Foot and housing of a table-top robot arm; 600 a year, dry indoor hall. Sizes in mm from the shoulder axis at the table, x forward, z up.

Table: M8 at x −211/30, y ±69; 5 mm dowels at x 47, y ±59; M8 jacking threads at x −91, y ±69.

Shoulder drive, lowered in: face z 166, flange 107, spigot 86×3, twelve M5 on 96 from 5°, 4 mm pin on 96 at 50°. Its motor, 84 across, hangs to z 53.

Top, z 184: M10 stop screws at x −174, y ±42; M32×1.5 gland at x −202; 4 mm setting pin 58 out at 120°.

Rear panel, x −232: 112×160 about z 95, M4 at y 0/±45, z 22/168. Under it tabs, 5.2 thick with screws: M4 at y ±23, z 23 for the earth bar, which bonds the base, and z 167 for a bracket.

Below, a plate 253×109×1.5, M4 at x −185/−95/−5, y ±49, carries an 80×60 board at x −140.

Front, z 116, for clips: M3 at y ±24.5, slots 11×3 at y ±11, 3 deep.

The arm sweeps above z 204, bringing 137 N m torque and 156 N m tilt.

A deep hollow box with a few accurate faces suits sand casting. I use A356-T6, cast on its side round one core, with 2 mm of stock on machined faces. Walls are 5 mm, the roof 8 and the rear wall 12, where the panel and bracket screws need thread.

The drive's seat is cut to z 166 and the metal under it goes down to z 152, so each M5 has 14 mm of thread. A bored 86 mm hole centres the spigot and lets the 84 mm motor through. The recess round the flange is 107.4 mm, so it does not compete for centring.

Bosses under the stop screws give 22 mm of thread in an 8 mm roof. The foot is 12 mm thick and 156 wide, to carry the bolts outside the 120 mm body.

A 102 x 130 window behind and a 230 x 86 hatch below let hands in. Pockets 5.5 mm deep sink the tabs, so the panel lies flat. They are left unpainted, so that the earth bar bonds the base.

The clip slots in front are cut to x 56. With the plain 5 mm wall the hollow would reach x 54.7 behind them and leave 1.3 mm, which a usual shift of the core can open. So the wall grows inwards there, between z 105 and 127, to a flat at x 52, drafted both ways from the middle like the rest of the hollow. That leaves 4 mm behind the slots and 10 mm beside the motor, and the core still draws from its box.

The part in build123d (millimetres):

```python
"""Base."""

import functools
import math
from collections import namedtuple
from build123d import *

LEAD_IN = 0.5
EDGE_BREAK = 0.3  # on the square cut edges that a hand meets
EDGE_R = 1.5  # round the base's top
STOCK = 2  # on the machined faces of castings
DRAFT = 1.5  # on the bosses under the stop screws
ROW_HOLES, ROW_SLOTS, ROW_SLOT_L, ROW_SLOT_W, ROW_SLOT_DEPTH = (-24.5, 24.5), (-11, 11), 11, 3, 3  # M3 holes and slots for clips, across the round front
PIN_D, PIN_GRIP = 4, 6  # the drive's pin and the setting pin
Reducer = namedtuple("Reducer", "flange body register length circle screws start tie_angles pin_angle teeth_d out_circle out_screw out_pin out_bore seal ratio")
SHOULDER_GEAR = Reducer(107, 86, 67, 46, 96, 12, 5, (20, 110, 200, 290), 50, 63.5, 42, 8, 28, 20, 25, 80)
ADAPTER_T = 18
ADAPTER_SPIGOT = 3
BASE_R, BASE_REAR, BASE_H = 60, -232, 184
FOOT_W, FOOT_T, FOOT_FRONT, FOOT_CORNER = 156, 12, 61, 9
FOOT_HOLES, FOOT_HOLE_D = [(x, y) for x in (-211, 30) for y in (-69, 69)], 8.5  # for M8
DOWEL_HOLES, DOWEL_D = [(47, -59), (47, 59)], 5
FOOT_SCREWS = [(-91, -69), (-91, 69)]  # they close two jacking threads
BASE_WALL, BASE_ROOF, BASE_BACK, BASE_FILLET = 5, 8, 12, 5
SHOULDER_Z = 181  # the reducer's flange lies on its adapter here
SHOULDER_SEAT, SHOULDER_SEAT_D = SHOULDER_Z - ADAPTER_T + ADAPTER_SPIGOT, SHOULDER_GEAR.flange + 0.4
MOTOR_HOLE, PAD_Z, PAD_REAR = 86, 152, -61  # the bored hole centres the adapter's spigot
BASE_STOPS, STOP_BOSS_Z, STOP_BOSS_W = [(-174, -42), (-174, 42)], 162, 24
BASE_GLAND_X = -202
GLAND_THREAD = 32
SMALL_HOLE_X, SMALL_HOLE_D, SMALL_HOLE_DEPTH = -58, 3, 6  # a blind hole in the base's top
SHOULDER_ZERO = 120  # at this angle the setting pin drops through the arm into the base
BASE_ROW_Z, DRAIN_Z, DRAIN_ANGLE = 116, 16, -58
ROW_PAD_X, ROW_PAD_H = 52, 22  # behind the clip slots the wall grows inwards to a flat
WINDOW_W, WINDOW_H, WINDOW_Z, WINDOW_R = 102, 130, 95, 9
HATCH_X, HATCH_L, HATCH_W, HATCH_R, HATCH_LEDGE, HATCH_SINK = -95, 230, 86, 20, 12, 4
HATCH_SCREWS = [(HATCH_X + x, y) for x in (-90, 0, 90) for y in (-49, 49)]
TAB_Y = 23
TAB_REACH = 72
TAB_POCKET_W = 14
TAB_POCKET_DEPTH = 5.5
SILL_TABS, LINTEL_TABS = ([(side * TAB_Y, WINDOW_Z + v) for side in (-1, 1)] for v in (-TAB_REACH, TAB_REACH))
PANEL_SCREWS = [(u, v) for u in (-45, 0, 45) for v in (WINDOW_Z - 73, WINDOW_Z + 73)]
EYE_X = 58
DOWN = (Align.CENTER, Align.CENTER, Align.MAX)
FLIP = Rot(180, 0, 0)


def polar(r, degrees):
    return r * math.cos(math.radians(degrees)), r * math.sin(math.radians(degrees))


def ring(circle, count, start=0):
    return [polar(circle / 2, start + 360 * k / count) for k in range(count)]


def at(points, z, down=False):
    """Places on a level face, which looks up or down."""
    return [Pos(x, y, z) * (FLIP if down else Rot()) for x, y in points]


def facing(point, angle):
    """A place on an upright face whose normal points at that angle."""
    return Pos(*point) * Rot(0, 0, angle) * Rot(0, 90, 0)


def accessory_row(x, r, z):
    angles = [math.degrees(math.asin(y / r)) for y in ROW_HOLES]
    return [Pos(x, 0, 0) * facing((*polar(r, a), z), a) for a in angles]


def row_floor(r):
    """How far from the axis of a round nose the floor of its slots lies."""
    return round(math.sqrt(r ** 2 - max(ROW_SLOTS) ** 2)) - ROW_SLOT_DEPTH


def nose_slots(x, r, z):
    with BuildSketch(Plane.YZ.offset(x + row_floor(r))) as slots:
        with Locations([(y, z) for y in ROW_SLOTS]):
            SlotOverall(ROW_SLOT_L, ROW_SLOT_W)
    return slots.sketch


def drilled(d, depth):
    Cylinder(d / 2, depth, align=DOWN, mode=Mode.SUBTRACT)


def reamed(d, depth):
    """A blind pin hole, drilled 1 deeper than it is reamed."""
    drilled(d, depth)
    drilled(round(d - 0.2, 1), depth + 1)


def seat(d, depth):
    """A bore with its lead-in."""
    drilled(d, depth)
    Cone(d / 2, d / 2 + LEAD_IN, LEAD_IN, align=DOWN, mode=Mode.SUBTRACT)


def flange_pin(gear):
    return polar(gear.circle / 2, gear.pin_angle)


PANEL = Location(Plane((BASE_REAR, 0, 0), x_dir=(0, -1, 0), z_dir=(-1, 0, 0)))


def base_plan(r, rear, z):
    with BuildSketch(Plane.XY.offset(z)) as plan:
        Circle(r)
        Rectangle(-rear, 2 * r, align=(Align.MAX, Align.CENTER))
    return plan.sketch


def foot_plan():
    with BuildSketch() as plan:
        with Locations(((BASE_REAR + FOOT_FRONT) / 2, 0)):
            RectangleRounded(FOOT_FRONT - BASE_REAR, FOOT_W, FOOT_CORNER)
    return plan.sketch


def hatch_plan(ledge):
    with BuildSketch() as plan:
        with Locations((HATCH_X, 0)):
            RectangleRounded(HATCH_L + 2 * ledge, HATCH_W + 2 * ledge, HATCH_R + ledge)
    return plan.sketch


def window_plan():
    with BuildSketch(Plane(PANEL)) as plan:
        with Locations((0, WINDOW_Z)):
            RectangleRounded(WINDOW_W, WINDOW_H, WINDOW_R)
    return plan.sketch


@functools.cache
def base_room():
    """The hollow of the base, drafted both ways from the middle plane."""
    r, rear, roof = BASE_R - BASE_WALL, BASE_REAR + BASE_BACK, BASE_H - BASE_ROOF
    with BuildPart() as room:
        with BuildSketch(Plane.XZ) as side:
            Polygon((rear, FOOT_T), (BASE_R, FOOT_T), (BASE_R, PAD_Z), (PAD_REAR, PAD_Z), (PAD_REAR, roof), (rear, roof), align=None)
            fillet(side.vertices(), BASE_FILLET)
        extrude(amount=BASE_R, both=True, taper=1)
        extrude(base_plan(r, BASE_REAR, 0), BASE_H, mode=Mode.INTERSECT)
        flanks = [e for f in room.faces().filter_by(Plane.XZ) for e in f.edges() if e.center().X < -1]
        fillet(flanks + [e for e in room.edges() if e.center().X > 1 and e.bounding_box().size.Z < 2 and e.length > r], BASE_FILLET - 2)
        for x, y in BASE_STOPS:  # bosses under the stop screws
            with BuildSketch(Plane((x, y - math.copysign(STOP_BOSS_W / 2, y), roof), x_dir=(1, 0, 0), z_dir=(0, y, 0))):
                RectangleRounded(STOP_BOSS_W, 2 * (roof - STOP_BOSS_Z), BASE_FILLET)
            extrude(amount=BASE_R / 2, taper=-DRAFT, mode=Mode.SUBTRACT)
        with BuildSketch(Plane.XZ):  # pad behind the clip slots
            with Locations((BASE_R, BASE_ROW_Z)):
                RectangleRounded(2 * (BASE_R - ROW_PAD_X), ROW_PAD_H, BASE_FILLET)
        extrude(amount=BASE_R / 2, both=True, taper=-1, mode=Mode.SUBTRACT)
    return room.part


def base_block():
    """The body on its foot."""
    with BuildPart() as block:
        extrude(foot_plan(), FOOT_T)
        extrude(base_plan(BASE_R, BASE_REAR, FOOT_T), BASE_H - FOOT_T)
    return block.part


with BuildPart() as rounded:
    add(base_block())
    fillet(rounded.edges().group_by(Axis.Z)[-1], EDGE_R)
with BuildPart() as base:
    add(base_block())
    sole, step = base.faces().filter_by(Plane.XY).sort_by(Axis.Z)[:2]
    rim = [e for e in step.edges() if e.distance_to((0, 0, FOOT_T)) > BASE_R + EDGE_BREAK]
    corners = base.edges().filter_by(Axis.Z).group_by(SortBy.LENGTH)[-1].group_by(Axis.X)[0]
    chamfer([*sole.edges(), *rim, *corners], EDGE_BREAK)  # both edges of the foot, and the rear corners
    add(rounded.part, mode=Mode.INTERSECT)
    add(base_room(), mode=Mode.SUBTRACT)
    with Locations((0, 0, BASE_H)):  # seat of the shoulder drive
        seat(SHOULDER_SEAT_D, BASE_H - SHOULDER_SEAT)
    with Locations((0, 0, SHOULDER_SEAT)):
        seat(MOTOR_HOLE, SHOULDER_SEAT - PAD_Z + STOCK)
    with Locations(at(ring(SHOULDER_GEAR.circle, SHOULDER_GEAR.screws, SHOULDER_GEAR.start), SHOULDER_SEAT)):
        drilled(5, SHOULDER_SEAT - PAD_Z + STOCK)
    with Locations((*flange_pin(SHOULDER_GEAR), SHOULDER_SEAT), (*polar(EYE_X, SHOULDER_ZERO), BASE_H)):
        reamed(PIN_D, PIN_GRIP)
    with Locations(at(BASE_STOPS, BASE_H)):
        drilled(10, BASE_H - STOP_BOSS_Z + STOCK)
    with Locations((BASE_GLAND_X, 0, BASE_H)):
        drilled(GLAND_THREAD, BASE_ROOF + STOCK)
    with Locations((SMALL_HOLE_X, 0, BASE_H)):
        drilled(SMALL_HOLE_D, SMALL_HOLE_DEPTH)
    for holes, d in ((FOOT_HOLES, FOOT_HOLE_D), (DOWEL_HOLES, DOWEL_D), (FOOT_SCREWS, 8), (HATCH_SCREWS, 4)):
        with Locations(at(holes, 0, down=True)):
            drilled(d, FOOT_T + STOCK)
    chamfer(base.edges().filter_by(GeomType.CIRCLE).filter_by(lambda e: math.isclose(2 * e.radius, FOOT_HOLE_D)), EDGE_BREAK)
    for ledge, depth in ((0, FOOT_T + STOCK), (HATCH_LEDGE, HATCH_SINK)):  # hatch, and the recess of its plate
        extrude(hatch_plan(ledge), depth, mode=Mode.SUBTRACT)
    chamfer(base.faces().sort_by(Axis.Z)[0].inner_wires().sort_by(SortBy.LENGTH)[-1].edges(), EDGE_BREAK)
    extrude(window_plan(), -BASE_BACK - STOCK, mode=Mode.SUBTRACT)
    with BuildSketch(Plane(PANEL)):  # pockets of the tabs, left bare
        with Locations((-TAB_Y, WINDOW_Z), (TAB_Y, WINDOW_Z)):
            SlotCenterToCenter(2 * TAB_REACH, TAB_POCKET_W, rotation=90)
    extrude(amount=-TAB_POCKET_DEPTH, mode=Mode.SUBTRACT)
    with Locations([PANEL * Pos(u, v) for u, v in PANEL_SCREWS + SILL_TABS + LINTEL_TABS]):
        drilled(4, BASE_BACK + STOCK)
    with Locations(accessory_row(0, BASE_R, BASE_ROW_Z), facing((*polar(BASE_R, DRAIN_ANGLE), DRAIN_Z), DRAIN_ANGLE)):
        drilled(3, BASE_WALL + 1)
    extrude(nose_slots(0, BASE_R, BASE_ROW_Z), 2 * ROW_SLOT_DEPTH, mode=Mode.SUBTRACT)

result = base.part
```
